A rolling cat toy's ball turns between two arms. One arm is driven; this is the free pivot at the other, running dry at up to 500 rpm.

Measure z outward from the ball's centre. The ball offers a journal 3.8 mm across, from its face at z 16.3 to 19.3. A screw in the journal's end has a 5 mm washer and a 3.2 mm head, and is driven from outside after this part is in. The arm has an 8 mm bore from 22.6 to 27, then a 10.6 mm recess. After fitting, the arm's rim closes over the recess down to z 27.9, leaving a 9 mm opening. A 5.35 mm round peg of the cover drops into the pivot from outside, to z 27.2.

The pivot has to hold the arm both ways along the axle at 50 N, and 60 N across it. Quantity is 200,000 a year.

The pivot is a stepped bush in injection-moulded acetal, which slides on the journal without grease.

Its 4.0 mm bore gives 0.2 mm of play. The bearing end runs from z 16.6 to 19.0, 0.3 mm clear of the ball's face and of the washer. About 2.1 mm of it bears fully: 60 / (3.8 × 2.1) = 7.5 MPa, and only during a tug. The washer overlaps the ledge by 0.5 mm all round and takes outward pulls.

Beyond the ledge the bore opens to 5.6 mm at the mouth, which passes washer and driver and later takes the cover's peg.

The shank is 7.8 mm and enters freely; only the last 3 mm before the head, at 8.06 mm, is a press fit. The 10.4 mm head stops inward travel. Its outer 0.6 mm steps down to 9 mm, so the arm's rim locks over it. A flat on the head leaves the gate's mark 0.6 mm of room to the recess's wall.

The model, in build123d:

```python
"""Idle stub. Along Z from the ball's centre. A bush on the idle shell's journal: its staked head holds the yoke's arm both ways, and the pivot screw's washer holds its ledge."""

import math
from build123d import *

DRAFT = 1
DEEP_DRAFT = 0.6
LEAD_IN = 0.3
PRESS, PLAY = 0.06, 0.2  # interference of the press fits and clearance of the moulded slip fits, on the diameter
SKIN_T = 1.5
LIP_Z = 17.8
WALL = 1.2
POLE_Z = LIP_Z - SKIN_T
ROOT_R = WALL / 4
PIVOT_Z = 19.3
JOURNAL_D = 3.8
STUB_D, STUB_HEAD_D, STUB_HEAD_H, STUB_END = 8, 10.4, 1.5, 28.5
STAKE_D = 9
STAKE_T = 0.6
STUB_SEAT_L, STUB_NOSE_D, STUB_BORE_D, END_PLAY = 3, 6.4, 5.6, 0.3
STUB_GATE_X = -4.7  # a flat on the head, which keeps the gate's vestige off the yoke


def lean(height, draft=DRAFT):
    return height * math.tan(math.radians(draft))


nose, ledge, head, step = POLE_Z + END_PLAY, PIVOT_Z - END_PLAY, STUB_END - STUB_HEAD_H, STUB_END - STAKE_T
bore, shank, seat = (JOURNAL_D + PLAY) / 2, (STUB_D - PLAY) / 2, (STUB_D + PRESS) / 2
with BuildPart() as stub:
    with BuildSketch(Plane.XZ) as section:
        Polygon((bore, ledge), (bore, nose + LEAD_IN), (bore + LEAD_IN, nose), (STUB_NOSE_D / 2, nose), (shank - lean(head - ledge, DEEP_DRAFT), ledge - 1),
                (shank, head - STUB_SEAT_L - LEAD_IN), (seat, head - STUB_SEAT_L), (seat, head), (STUB_HEAD_D / 2, head), (STUB_HEAD_D / 2, step),
                (STAKE_D / 2, step), (STAKE_D / 2, STUB_END), (STUB_BORE_D / 2, STUB_END), (STUB_BORE_D / 2 - lean(STUB_END - ledge, DEEP_DRAFT), ledge))
        fillet(section.vertices().sort_by_distance((STAKE_D / 2, step, 0))[0], ROOT_R)
    revolve(axis=Axis.Z)
    split(bisect_by=Plane.YZ.offset(STUB_GATE_X))

result = stub.part
```
